Design the piece that holds sixteen chessmen in one tray of a folding box. The tray is 129.5 x 277 mm inside, with 20 mm from its soft backing to the rim, where a second, identical tray shuts over it. The two trays are hinged along a long side.

The men, as foot diameter x height in mm: king 19.2 x 62, queen 19.2 x 57, two bishops 18 x 49.5, two knights 18 x 39, two rooks 18 x 35.5, eight pawns 16.4 x 30.5. Each has a 1 mm felt pad under its foot. Above the foot most narrow to a stem of 7 to 9 mm, with collars and heads of 12 to 19 mm. They weigh up to 6 g.

Each man has his own place, stays there upside down and when shaken, and comes out with two fingers. We make 60,000 a year and have no moulds.

Upright men wouldn't fit under the rim, so they lie on the backing in two rows, pawns next to the hinge, heads toward it. The same piece turned half round then fits the other tray, and one die does for both.

The material is 12 mm closed-cell EVA foam. A steel-rule die cuts the outline and all sixteen pockets in one stroke, right through. Pockets follow each man's outline and are 0.5 mm a side narrower than his foot, so that the foam squeezes him. At 12 mm it reaches 2.4 mm above the king's axis and 3.8 mm above a pawn's, past the widest line, so it also holds them down. The feet still stand 4 to 7 mm proud for the fingers.

The pitch is 33 mm, which leaves 14.8 mm of foam between king and queen. The thinnest web, between the king's head and a pawn's foot, is 11 mm. Corners are rounded to 1.5 mm for the bent rule.

CAD program (FreeCAD, mm):

```python
"""Insert."""

import math

import FreeCAD as App
import Part
from FreeCAD import Vector

SIDE = 295
TRAY_W = SIDE / 2
RAIL_T = 9
INSERT_T = 12
INNER_W, INNER_L = TRAY_W - 2 * RAIL_T, SIDE - 2 * RAIL_T
COVE = 0.6
ROYAL_FOOT = [(9.6, 0, 0.6), (9.6, 3.9, 1), (8.5, 4.8, COVE), (9.7, 6, 1.2), (9.5, 8.8, 2.5)]
PROFILE = {
    "King": [*ROYAL_FOOT, (7.9, 11, 3), (7.3, 16.5, 14), (4.4, 24, 14), (4.2, 29, COVE), (8.2, 29.4, 1), (8.2, 31.6, 1),
             (6.6, 32.5, COVE), (6.5, 33.9, 1), (4.6, 35.3, COVE), (6.2, 36.5, 1), (6.2, 38.2, 1), (5, 39.2, 1),
             (6.3, 43, 10), (8.8, 46.6, 2.5), (7.6, 49.3, 1), (6.3, 50, COVE), (6.2, 51.6, 1), (4.4, 52.4, COVE),
             (4.4, 54.6, COVE), (6.4, 54.6, 0.6), (6.4, 58, 0.6), (4.4, 58, COVE), (4.4, 62, 1.8)],
    "Queen": [*ROYAL_FOOT, (7.6, 11.8, 3), (7.2, 14.8, 6), (4.4, 22, 20), (4.3, 29.6, COVE), (7.8, 30, 1.3),
              (7.8, 32.6, 1.3), (6.5, 33.5, COVE), (6.4, 35, 1), (4.6, 36.4, COVE), (6.3, 37.5, 1), (6.3, 39.3, 1),
              (5, 40.3, 1), (6.3, 43.5, 8), (8.4, 46.3, 2.5), (8, 49.2, 1.2), (5.6, 49.6, COVE), (4.8, 51.6, 2),
              (2.7, 52.8, COVE), (3.4, 54, 1.2), (3, 57, 2.4)],
    "Bishop": [(9, 0, 0.6), (9, 3.1, 1), (7.9, 4, COVE), (9.1, 5.2, 1.3), (8.8, 8, 3), (6.4, 11, 4), (5.6, 14.2, 8),
               (3.6, 19, 8), (3.4, 21.5, COVE), (6.5, 22, 1.2), (6.5, 24, 0.9), (5.3, 25, COVE), (6.5, 26, 0.8),
               (6.5, 27.6, 1), (5.2, 28.4, COVE), (6.6, 30.5, 4), (6.7, 35.5, 11), (3.2, 41.5, 7), (2.5, 44.2, COVE),
               (3.5, 45.3, 1.8), (3.5, 49.5, 3.3)],
    "Knight": [(9, 0, 0.6), (9, 2.5, 1), (7.8, 3.5, COVE), (9, 4.6, 1.3), (8.8, 7.4, 2.5), (5.7, 9.6, COVE),
               (7.4, 11, 1.2), (7.4, 12.8, 1.2), (6.3, 13.7, COVE), (8.6, 16, 4), (9.3, 31, 12), (7.6, 35.5, 5), (3.5, 39, 4)],
    "Rook": [(9, 0, 0.6), (9, 4.2, 1), (7.9, 5.1, COVE), (9.1, 6.3, 1.3), (8.7, 9.5, 2.5), (6.9, 11, COVE), (6.9, 12.4, 2),
             (4.6, 16.5, 10), (4.1, 20.7, COVE), (5.6, 21.5, 1), (5.7, 23, COVE), (6.9, 24.3, 1.8), (6.9, 26.7, 1.2),
             (5.8, 27.7, COVE), (7, 28.7, 0.9), (7, 35.5, 0.6)],
    "Pawn": [(8.2, 0, 1), (8.2, 3.9, 1.6), (6.9, 4.9, COVE), (8, 6.2, 1.6), (7.6, 9.6, 3), (5.4, 11, COVE), (5.4, 12.8, 2),
             (3.3, 15, COVE), (6.2, 16, 1.6), (6.2, 19.6, 2.6), (4.1, 21.3, COVE), (5.9, 23.2, 4), (5.9, 30.5, 5.6)],
}
FOOT_R = {man: rows[0][0] for man, rows in PROFILE.items()}
PAD_T = 1
PITCH, PAWN_ROW, BACK_ROW = 33, 52, 125  # the rows are measured from the seam to the feet
SQUEEZE = 0.5  # on each side of a foot
POCKET_R = 1.5
POCKET = {
    "King": [(7.2, 12), (6.6, 17), (4.2, 25), (7.6, 29), (7.6, 33), (5.6, 39), (7.6, 45), (7.6, 49), (6, 57), (3.8, 61.5)],
    "Queen": [(7.1, 12), (6.5, 15), (4, 25), (7.2, 29.5), (7.2, 33.5), (5.6, 40), (7.6, 45.5), (7.6, 49.5), (3.2, 54), (2.4, 56.5)],
    "Bishop": [(5.6, 12), (3.8, 19), (5.9, 22), (5.9, 36), (3, 43), (3, 49)],
    "Knight": [(6.8, 11.5), (8, 16), (8.9, 30), (8, 36), (3, 39.5)],
    "Mane": [(6.8, 11.5), (7.7, 16), (6.9, 31), (6, 36), (2, 39.5)],
    "Rook": [(6.3, 12), (4.2, 19), (6.4, 24), (6.4, 35)],
    "Pawn": [(4.6, 14), (5.6, 17), (5.3, 27.5), (2.5, 30)],
}
FOOT_H = 8.5
FILES = [(3.5 - k) * PITCH for k in range(8)]
LAYOUT = [(man, BACK_ROW, y, roll) for (man, roll), y in zip(
    [("King", 0), ("Queen", 0), ("Bishop", 90), ("Bishop", 150), ("Knight", 180), ("Knight", 0), ("Rook", 0), ("Rook", 0)], FILES)]
LAYOUT += [("Pawn", PAWN_ROW, y, 0) for y in FILES]


def pocket_outline(man, row, y, roll):
    """The corners of one pocket, about the middle of the insert."""
    foot = [(FOOT_R[man] - SQUEEZE, -PAD_T + SQUEEZE), (FOOT_R[man] - SQUEEZE, FOOT_H)]
    front, back = foot + POCKET[man], foot + POCKET["Mane" if man == "Knight" else man]
    if roll == 180:
        front, back = back, front
    x = row - TRAY_W / 2
    return [(x - h, y + w) for w, h in front] + [(x - h, y - w) for w, h in reversed(back)]


def rounded_face(corners, radius):
    """A flat face with every corner rounded."""
    points = [Vector(x, y, 0) for x, y in corners]
    arcs = []
    for i, p in enumerate(points):
        u = (points[i - 1] - p).normalize()
        v = (points[(i + 1) % len(points)] - p).normalize()
        half = u.getAngle(v) / 2
        setback = radius / math.tan(half)
        middle = p + (u + v).normalize() * (radius / math.sin(half) - radius)
        arcs.append((p + u * setback, middle, p + v * setback))
    edges = []
    for i, (start, middle, end) in enumerate(arcs):
        edges.append(Part.LineSegment(arcs[i - 1][2], start).toShape())
        edges.append(Part.Arc(start, middle, end).toShape())
    return Part.Face(Part.Wire(edges))


pockets = []
for place in LAYOUT:
    corners = pocket_outline(*place)
    pockets.append(rounded_face(corners, POCKET_R).extrude(Vector(0, 0, INSERT_T)))

blank = Part.makeBox(INNER_W, INNER_L, INSERT_T, Vector(-INNER_W / 2, -INNER_L / 2, 0))

result = blank.cut(pockets)
Part.show(result)
```
